The fixed arm of a cook's figure is a hollow shell on the side of its torso, and this piece is the wall that runs round it, between the flat torso side and a flat face sheet 31 mm away. From the shoulder's axis, with x to the back and z up, the face's outline is drawn taut round a shoulder of radius 42 at (-5, 29), a fist of 26 at (-47, -156) and an elbow of 32 at (32, -140), and dips round a hollow of 34 at (-44, -84). It bears only the odd push from people passing and is wiped wet; 400 a year are needed, joined for good to both neighbours, with the visible front kept clean.

Pressing this shell would need a tool that 400 a year can't pay for. A flat strip rolled to the outline needs none, so I cut 1 mm 304 with the laser, 31 mm wide, and roll it. The tightest bend is the fist at 26 mm, easy for that sheet.

The strip lies inside the outline, so its outer surface ends flush with the edge of the face sheet.

A closed ring needs one seam. I put it halfway along the straight at the back, from elbow to shoulder, where nobody looks and where both ends meet without curvature. They are left 0.1 mm apart for the weld.

Along the edge that meets the torso there are five half-round notches of 2 mm radius. The tack welds sit in them instead of standing proud of the wall. Tacks at the upper arm, the hollow, the fist and the top front of the shoulder would face forward and mark the visible front. So two sit on the underside between fist and elbow, two on the straight at the back, some 65 mm to each side of the seam, and one on top of the shoulder, toward the back. That leaves about 350 mm of the front edge without a tack, where a push from the side only presses it against the torso.

The model, in CadQuery:

```python
"""Left arm rim. One strip round the arm, with its seam at the back.

Drawn lying on its torso edge, about the shoulder's axis: x to the back, y up (the brief's z), z out from the torso.
"""

from math import asin, atan2, cos, hypot, sin
import cadquery as cq

SKIN = 1.0
LEFT_ARM_T = 32
LEFT_ARM = [(-5, 29, 42), (-44, -84, -34), (-47, -156, 26), (32, -140, 32)]  # shoulder, crook, fist, elbow
TACKS, TACK_D = (0.37, 0.47, 0.58, 0.77, 0.86), 4  # notches for the tack welds, in shares of the way round the left arm; none faces forward
SEAM = 0.1


def belt(circles):
    """Edges of a closed line drawn taut past circles (x, y, r): r > 0 lies to its left, r < 0 to its right."""
    runs, edges = [], []
    for (x0, y0, r0), (x1, y1, r1) in zip(circles, circles[1:] + circles[:1]):
        a = atan2(y1 - y0, x1 - x0) - asin((r1 - r0) / hypot(x1 - x0, y1 - y0))
        runs.append((
            cq.Vector(x0 + r0 * sin(a), y0 - r0 * cos(a), 0),
            cq.Vector(x1 + r1 * sin(a), y1 - r1 * cos(a), 0),
            cq.Vector(cos(a), sin(a), 0),
        ))
    for k, (start, end, way) in enumerate(runs):
        edges.append(cq.Edge.makeLine(start, end))
        edges.append(cq.Edge.makeTangentArc(end, way, runs[(k + 1) % len(runs)][0]))
    return edges


def inset(circles, t):
    return [(x, y, r - t) for x, y, r in circles]


outer = belt(LEFT_ARM)
line = cq.Wire.assembleEdges(outer)
inner = cq.Wire.assembleEdges(belt(inset(LEFT_ARM, SKIN)))
rim = cq.Workplane("XY").newObject([line, inner]).toPending().extrude(LEFT_ARM_T - SKIN)

# the seam, halfway up the back
back = outer[-2]
across = cq.Plane(origin=back.positionAt(0.5), xDir=(0, 0, 1), normal=back.tangentAt(0.5))
rim = rim.cut(cq.Workplane(across).box(4 * LEFT_ARM_T, 4 * SKIN, SEAM))

for share in TACKS:
    way = line.tangentAt(share)
    inward = cq.Plane(origin=line.positionAt(share), xDir=(0, 0, 1), normal=(-way.y, way.x, 0))
    rim = rim.cut(cq.Workplane(inward).cylinder(4 * SKIN, TACK_D / 2))

result = rim
```
